An alumina plate, 51 × 59 × 0.38 mm, insulates power chips from an earthed baseplate. This part is the metal layer on its underside: it is bonded to the ceramic in a furnace and later soldered to the baseplate. The upper side carries 0.3 mm copper to within 1 mm of the ceramic's edge, at up to 1200 V and tested at 2.5 kV AC, with silicone gel round the edge. Chips within ±19 mm across and ±23.5 mm along from the centre lose about 800 W, all of which passes through this layer. A year's production takes 80,000.

The layer must be solderable, conduct well and survive the furnace, so it is oxygen-free copper, which has no oxide to blister at bonding heat. It is blanked from foil and left bare.

At 48 × 56 mm it lies under every power chip with at least 4.5 mm to spare, so heat can spread outwards. It stops 1.5 mm short of the ceramic's edge all round. From the live copper above, the way round the edge is then 1 + 0.38 + 1.5 = 2.9 mm, under gel.

The thickness is 0.3 mm, the same as the copper on top. The two layers then pull on the ceramic nearly alike as it cools, and it bows less. The corners are rounded to 0.4 mm, which suits the blanking punch and leaves no sharp point in the electric field.

The part in CadQuery (millimetres):

```python
"""Back foil."""

import cadquery as cq

FOIL_T = 0.3
TRACK_R = 0.4
BACK_W, BACK_L = 48, 56  # the earthed back foil stays 1.5 from the ceramic's edge

# stamped before bonding instead of etched after it
copper = (
    cq.Workplane("XY")
    .box(BACK_W, BACK_L, FOIL_T, centered=(True, True, False))
    .edges("|Z")
    .fillet(TRACK_R)
)

result = copper
```
